Each arm of a folding quadcopter turns on a hollow journal that passes up through a shelf. This part keeps the journal there and makes the arm click at both ends of its swing, 115 deg on two arms and 120 deg on the others. One design has to serve all four: 800,000 a year.

Datum: centre of the journal's end face, x pointing away from the motor.

- Journal: 8.6 mm across; 2.6 mm bore with wires through it; screw pilots for 1.4 mm self-tappers at x ±2.9; two pegs, 1.2 mm across and 1 mm high, at radius 2.65 and ±65 deg.
- A raised ABS track on the shelf, out to radius 6.7, lies up to 0.2 mm below the datum, as the arm's end play allows. It has 1.2 mm gaps at ±60 deg at both ends of the swing.
- With the arm open, a small land at radius 7.8 on the x axis should take up the end play.
- Load: 10 N at the motor, 84 mm out.
- Click: about 0.05 N m, alike both ways.

Strength and spring have to share one small disc. Moulded acetal suits both: it flexes repeatedly and slides well on ABS.

The strength lies along x, in line with the motor, where the arm tips. Two solid lobes there are 2.4 mm thick and hold the screws.

The sides become two sprung fingers, 1.8 mm wide and 1.5 mm thick. From root to bump each runs 92 deg round a 5.8 mm radius, about 9.3 mm. They are mirror images, so the click is the same in both directions.

Each bump is 0.75 mm high with 40 deg flanks and a 0.45 mm tip. In a 1.2 mm gap it drops (1.2 - 0.45)/2 x tan 40 = 0.3 mm, and the finger still presses. The flank is flat enough to climb out again. The click's torque is to be tested.

A tongue 4.4 mm wide reaches to 8.2 mm, over the land. Two blind holes fit the pegs, so the disc can't be fitted upside down or turned round.

The part in FreeCAD (millimetres):

```python
"""Pivot disc."""

import math
import FreeCAD as App
import Part
from FreeCAD import Vector

SMALL, LARGE = 1.4, 1.7  # self-tapping screws
CLEAR = {SMALL: 1.6, LARGE: 1.9}
JOURNAL_BORE = 2.6
DISC_T, DISC_R, DISC_CORE, DISC_SCREW_R = 2.4, 6.7, 4, 2.9
FINGER_W, FINGER_T, FINGER_ROOT, FINGER_TIP, FINGER_GAP = 1.8, 1.5, 152, 50, 11  # angles from the tongue
BUMP_AT, BUMP_D, BUMP_TIP_D, BUMP_H = 60, 1.75, 0.45, 0.75  # a bump drops 0.3 into its gap, and still presses there by 0.25
BUMP_RAMP = 40  # its flank is flat enough to climb out when the finger is pushed toward its root
TONGUE_R = 8.2
TONGUE_W = 4.4
PEG_R, PEG_AT, PEG_D, PEG_H = 2.65, 65, 1.2, 1  # on the journal: the disc seats only one way up and one way round


def polar(r, degrees, z=0):
    return Vector(r * math.cos(math.radians(degrees)), r * math.sin(math.radians(degrees)), z)


def both(*shapes):
    return [twin for shape in shapes for twin in (shape, shape.mirror(Vector(0, 0, 0), Vector(0, 1, 0)))]


def wedge(a, b, z=0):
    points = [Vector(0, 0, z), *[polar(12, a + (b - a) * k / 3, z) for k in range(4)]]
    return Part.Face(Part.makePolygon(points + points[:1])).extrude(Vector(0, 0, DISC_T))


def make_pivot_disc():
    """Two thick lobes carry the arm. Two sprung fingers, one each way round, draw it up to its shelf and click alike in both directions.
    Origin: on the journal's end, +x along the tongue."""
    inner, bump = DISC_R - FINGER_W, polar(DISC_R - FINGER_W / 2, BUMP_AT)
    shoulder = (BUMP_D - BUMP_TIP_D) / 2 * math.tan(math.radians(BUMP_RAMP)) - BUMP_H
    down = Vector(0, 0, -1)

    slot = Part.makeCylinder(inner, DISC_T).common(wedge(FINGER_TIP - 1, FINGER_ROOT))
    slot = slot.fuse(wedge(FINGER_TIP - FINGER_GAP, FINGER_TIP))
    slot = slot.cut(Part.makeCylinder(DISC_CORE, DISC_T))
    slot = slot.fuse(Part.makeCylinder((inner - DISC_CORE) / 2 - 0.01, DISC_T, polar((inner + DISC_CORE) / 2, FINGER_ROOT)))
    slot = slot.removeSplitter()

    over_finger = wedge(FINGER_TIP - 1, FINGER_ROOT, FINGER_T)
    over_finger = over_finger.cut(Part.makeCylinder(inner - 0.4, DISC_T, Vector(0, 0, FINGER_T)))

    tongue = Part.makeBox(TONGUE_R, TONGUE_W, DISC_T, Vector(0, -TONGUE_W / 2, 0))
    tongue = tongue.makeFillet(0.8, [e for e in tongue.Edges if abs(e.CenterOfMass.x - TONGUE_R) < 1e-6 and abs(e.CenterOfMass.z - DISC_T / 2) < 1e-6])
    disc = Part.makeCylinder(DISC_R, DISC_T).fuse(tongue).removeSplitter()

    holes = [Part.makeCylinder(JOURNAL_BORE / 2, DISC_T)]
    for x in (DISC_SCREW_R, -DISC_SCREW_R):
        holes.append(Part.makeCylinder(CLEAR[SMALL] / 2 - 0.05, DISC_T, Vector(x, 0, 0)))
    disc = disc.cut(holes)
    for tool in both(slot, over_finger):
        disc = disc.cut(tool)

    stem = Part.makeCylinder(BUMP_D / 2, -shoulder, bump, down)
    tip = Part.makeCone(BUMP_D / 2, BUMP_TIP_D / 2, shoulder + BUMP_H, bump + Vector(0, 0, shoulder), down)
    disc = disc.multiFuse(both(stem.fuse(tip))).removeSplitter()

    disc = disc.cut(both(Part.makeCylinder((PEG_D + 0.15) / 2, PEG_H + 0.2, polar(PEG_R, PEG_AT))))
    return disc.removeSplitter()


result = make_pivot_disc()
Part.show(result)
```
